Please design the piece that wraps an oil filter can and grips it when a link pulls its free end. It must pass over a 99 mm can, close on one of 89 mm, and open again by itself.

Datum: the axis of the open loop, with y toward the middle of the shoe and x toward the shoe's tip. The shoe lies outside the loop. Its face has a radius of 51.1 mm, spans 36° to each side of y and is 25.4 mm wide. The middle 30 mm of the shoe is hardened and must not be heated.

With the loop open, the link's pin is at x 53.5, y 32.0, parallel to the datum. The pin is 5.8 mm thick. The link on it is 2.5 mm thick, reaches 7 mm past the pin's axis, and must turn freely at mid-width.

The pull is 2.7 kN at worst. Cans are painted and often oily. Yearly need: 50,000.

Wrapping, pulling and springing back suit one strip of hard-rolled 301 stainless, 25.4 × 0.6 mm. It is stamped in a progressive die and then rolled to a 101 mm loop. Closing on an 89 mm can strains its surface by only 0.08 %, so it opens again. The pull makes 2,700 / 15.2 = 177 MPa in the full section.

The free end folds round the pin at 3 mm inside radius, five thicknesses, and lies back on the band's inner face. Two spot welds 25 mm from the pin close it. The eye tapers at 15° a side into a long teardrop, so the pull has little tendency to open it. A 3 mm slot lets the link in. In the band it runs 9 mm past the pin's axis, clear of the link's end; in the folded tail it runs out to the end.

Nine dimples, 0.5 mm high, face the can under the shoe to bite through oil into the paint. Five spot welds hold the shoe, all outside its hardened middle.

CAD program (OpenSCAD, mm):

```openscad
// Band.

$fn = 96;
arc_step = 1;  // degrees per facet in the bends of the strip

pivot_hole = 6;
band_w = 25.4;
band_t = 0.6;
loop_r = 50.5;
loop_sweep = 301;
eye_reach = 36.5;
tail_l = 31;
lap_gap = 0.04;
eye_ramp = 15;
eye_neck_r = 10;
slot_w = 3;
slot_reach = 9;  // the slot runs on to the end of the tail
dimple_d = 2.4;
dimple_h = 0.5;
dimple_angles = [3, 10, 17];
dimple_pitch = 6;
weld_d = 4.5;
weld_dent = 0.1;
weld_z = 7.5;
tail_weld = 25;
shoe_welds = [[28, weld_z], [28, -weld_z], [-21, 0], [-31, weld_z], [-31, -weld_z]];
shoe_half = 36;

// A strip folded round an eye, its legs together: the straight of each ramp, and how far from the eye the legs meet.
function keyhole(eye_r, neck_r, t, gap, ramp) =
    let (
        both = eye_r + neck_r + t,
        straight = (both * cos(ramp) - neck_r - t - gap / 2) / sin(ramp)
    )
    [straight, both * sin(ramp) + straight * cos(ramp)];

function polar(length, angle) = length * [cos(angle), sin(angle)];

eye = keyhole(pivot_hole / 2, eye_neck_r, band_t, lap_gap, eye_ramp);
eye_flat = eye[0];
eye_l = eye[1];
eye_neck = [-eye_ramp, eye_neck_r];
// Each step is a straight length or a bend: [turn, inner radius]
band_path = [
    [loop_sweep, loop_r],
    eye_reach - eye_l,
    eye_neck,
    eye_flat,
    [180 + 2 * eye_ramp, pivot_hole / 2],
    eye_flat,
    eye_neck,
    tail_l - eye_l
];
tip_angle = 90 - shoe_half;
eye_angle = tip_angle + loop_sweep;

// Points along the middle of a bent strip, each with its heading.
function stops(path, t, at, way, i = 0) =
    i == len(path) ? [[at, way]] :
    let (step = path[i])
    is_list(step) ?
        let (
            turn = step[0],
            r = sign(turn) * (step[1] + t / 2),
            centre = at + polar(r, way + 90),
            n = ceil(abs(turn) / arc_step)
        )
        concat(
            [for (k = [0 : n - 1])
                let (w = way + turn * k / n)
                [centre - polar(r, w + 90), w]],
            stops(path, t, centre - polar(r, way + turn + 90), way + turn, i + 1)
        ) :
        concat([[at, way]], stops(path, t, at + polar(step, way), way, i + 1));

// The edge view of a bent strip; start lies in the middle of its thickness.
module strip(path, t, start, heading) {
    middle = stops(path, t, start, heading);
    left = [for (s = middle) s[0] + polar(t / 2, s[1] + 90)];
    right = [for (s = middle) s[0] - polar(t / 2, s[1] + 90)];
    polygon(concat(left, [for (i = [len(right) - 1 : -1 : 0]) right[i]]));
}

// Centred on the eye, y along the legs away from the loop, x out of the loop
module at_eye() {
    rotate(eye_angle)
        translate([loop_r - lap_gap / 2, eye_reach, 0])
            children();
}

// A place on the band's inner face, so far from the shoe's middle toward its tip; its z points into the loop.
module on_loop(angle, z) {
    rotate(-angle)
        translate([0, loop_r, z])
            rotate([90, 0, 0])
                children();
}

module eye_slot() {
    rotate([0, 90, 0])
        linear_extrude(height = 2 * pivot_hole, center = true)
            hull()
                for (side = [-1, 1])
                    translate([0, side * (slot_reach - slot_w / 2)])
                        circle(d = slot_w);
}

module tail_slot() {
    translate([-pivot_hole, -(tail_l + 1), -slot_w / 2])
        cube([pivot_hole, tail_l + 1, slot_w]);
}

module dimples(depth) {
    for (a = dimple_angles, row = [-1, 0, 1])
        on_loop(a, row * dimple_pitch)
            translate([0, 0, -depth])
                cylinder(
                    r1 = dimple_d / 2 + weld_dent,
                    r2 = dimple_d / 2 - dimple_h,
                    h = dimple_h + weld_dent
                );
}

module dent() {
    cylinder(d = weld_d, h = 2 * weld_dent, center = true);
}

module band() {
    difference() {
        union() {
            difference() {
                linear_extrude(height = band_w, center = true)
                    strip(band_path, band_t, polar(loop_r + band_t / 2, tip_angle), tip_angle + 90);
                at_eye() {
                    eye_slot();
                    tail_slot();
                }
            }
            dimples(weld_dent);
        }
        dimples(band_t + weld_dent);

        // Dents of the spot welds: five under the shoe, two on the folded tail
        for (weld = shoe_welds)
            on_loop(weld[0], weld[1])
                dent();
        at_eye()
            for (z = [-weld_z, weld_z])
                translate([lap_gap / 2 + band_t, -tail_weld, z])
                    rotate([0, 90, 0])
                        dent();
    }
}

band();
```
